Each gripper has three of these sliding carriers, which bring interchangeable fingers to the work; 15,000 a year. Datum: centre of the underside, x outwards, z up, shut. The gripper's axis is at x −20.3.

- Guide, in anodised aluminium: T-slot 16.3 wide and 7.26 high, its inner end a half circle centred at x −10.5, then a neck 8.06 wide with 0.4 mm chamfers along its lower edges. The part enters from outside and slides 4.3 mm outwards.
- Drive: a steel hook, lowered from above, moves it both ways. The hook leans 36° from vertical, towards the axis going up. Its head is 7.6 wide and 2.9 thick, its neck 3.8 wide and 2.8 long. Its outer face crosses z 0 at x −5.33.
- Fingers: face 8 mm wide at z 15, M4 threads at x ±6, cross groove 3 H9 at x 0 for a 1.2 mm tenon.
- Load: 220 N outwards, 20 mm above the finger face; up to 350 N square to the hook.
- Greased, open to dry indoor air.

Sliding under a tilting load calls for hard, ground faces. So the jaw is milled from flat 16MnCr5 bar, case hardened and ground where it runs.

The ribs are 16 mm wide, 7.2 mm high and 21 mm long. The finger's load acts about 33 mm above the hook, so the outer end presses on the guide with roughly 220 × 33/20.5 = 350 N. A tapered nose, 5 mm long, leads the ribs into the guide.

The hook runs in a sloping T-slot, 8 mm wide and 3 mm deep, behind lips 2.5 mm thick and 4.2 mm apart. At 350 N the lips bend to about 40 MPa. A chamfer at the slot's mouth lets the hook find its way in.

The neck is 8 mm wide and rises to z 15. The M4 threads are 7.2 mm deep, and the cross groove is 2 mm deep, so the tenon never touches its floor.

The model, in build123d:

```python
"""Jaw. Origin: the underside, below the cross groove; x points away from the gripper's axis."""

from math import cos, radians, sin, tan
from build123d import *

PLAY = 0.06  # of the running fits; here only a margin for picking edges
LEAD_IN = 0.3
DRILL_POINT = 140
PITCH = {3: 0.5, 4: 0.7, 5: 0.8, 6: 1.0}
SLOPE = 36  # of the hooks, from vertical
JAW_L, JAW_H, JAW_W, RIB_W, RIB_H = 21, 15, 8, 16, 7.2
JAW_R = 20.3  # from the axis to the middle of a shut jaw
JAW_CHAMFER, JAW_ROOT = 0.4, 0.5
KEY_W, KEY_DEPTH = 3, 2
FINGER_M, FINGER_PITCH = 4, 12
JAW_THREAD, JAW_DRILL = 7.2, 8.6
NOSE_L, NOSE_W = 5, 11
SLOT_W, SLOT_T, SLOT_NECK, LIP_T = 8, 3, 4.2, 2.5  # the sloping T-slot
SLOT_TOE_R = JAW_R - JAW_L / 2 + RIB_H * tan(radians(SLOPE))  # where that slot's floor meets the underside of a shut jaw
HOOK_LEAD = 0.5  # chamfers under the hooks and on the jaws' lips
ON_BASE = (Align.CENTER, Align.CENTER, Align.MIN)
HANGING = (Align.CENTER, Align.CENTER, Align.MAX)
UPWARD = (Align.CENTER, Align.MIN)


def across_slope(toe):
    """The plane square to a hook: x across the jaw, y from the slot's floor toward its lips."""
    return Plane((toe, 0, 0), x_dir=(0, 1, 0), z_dir=(-sin(radians(SLOPE)), 0, cos(radians(SLOPE))))


def drilling(d, depth, thread=0, pointed=True):
    """What a blind hole takes away below z = 0: a chamfered mouth, a thread so deep, and the drill's point."""
    core = (d - PITCH[d] if thread else d) / 2
    point = core / tan(radians(DRILL_POINT / 2)) if pointed else 0
    threaded = [(d / 2, -thread), (core, -thread)] if thread else []
    with BuildPart() as hole:
        with BuildSketch(Plane.XZ):
            Polygon((0, 0), (d / 2 + LEAD_IN, 0), (d / 2, -LEAD_IN), *threaded, (core, -depth), (0, -depth - point), align=None)
        revolve(axis=Axis.Z)
    return hole.part


end, slope = JAW_L / 2, across_slope(SLOT_TOE_R - JAW_R)
screw_hole = drilling(FINGER_M, JAW_DRILL, JAW_THREAD)
with BuildPart() as jaw:
    Box(JAW_L, JAW_W, JAW_H, align=ON_BASE)

    # Ribs, and the tapered nose that leads them into the guide
    with BuildSketch():
        Polygon((end, -RIB_W / 2), (end, RIB_W / 2), (-end, RIB_W / 2), (-end - NOSE_L, NOSE_W / 2),
                (-end - NOSE_L, -NOSE_W / 2), (-end, -RIB_W / 2), align=None)
    extrude(amount=RIB_H)
    flanks = jaw.edges().filter_by(lambda edge: abs(edge.center().Y) > RIB_W / 2 - PLAY and edge.center().X > -PLAY)
    chamfer(flanks + jaw.edges().filter_by(Axis.X).group_by(Axis.Z)[-1], JAW_CHAMFER)
    fillet(jaw.edges().filter_by(Axis.X).sort_by_distance((0, 0, RIB_H))[:2], JAW_ROOT)

    # Chamfered corners lead the neck into the guide
    with Locations([Location((-end, side * (JAW_W / 2 - JAW_CHAMFER), RIB_H), (0, 0, side * 90 - 45)) for side in (1, -1)]):
        Box(NOSE_L, NOSE_L, JAW_H, align=Align.MIN, mode=Mode.SUBTRACT)

    # Sloping face and T-slot for the hook
    with BuildSketch(slope):
        Rectangle(SLOT_W, SLOT_T, align=UPWARD)
        Rectangle(SLOT_NECK, SLOT_T + LIP_T, align=UPWARD)
        with Locations((0, SLOT_T + LIP_T)):
            Rectangle(2 * RIB_W, RIB_H, align=UPWARD)
    extrude(amount=JAW_L, both=True, mode=Mode.SUBTRACT)

    # Lead-in between the lips, at the slot's mouth
    with BuildSketch(Plane((-end - NOSE_L, 0, RIB_H), x_dir=(0, -1, 0), z_dir=(1, 0, 0))):
        Trapezoid(SLOT_NECK + 2 * HOOK_LEAD, 2 * HOOK_LEAD, 45, align=UPWARD)
    extrude(amount=NOSE_L / 2, mode=Mode.SUBTRACT)

    # Finger face
    with Locations((0, 0, JAW_H)):
        Box(KEY_W, JAW_W, KEY_DEPTH, align=HANGING, mode=Mode.SUBTRACT)
        with GridLocations(FINGER_PITCH, 0, 2, 1):
            add(screw_hole, mode=Mode.SUBTRACT)

result = jaw.part
```
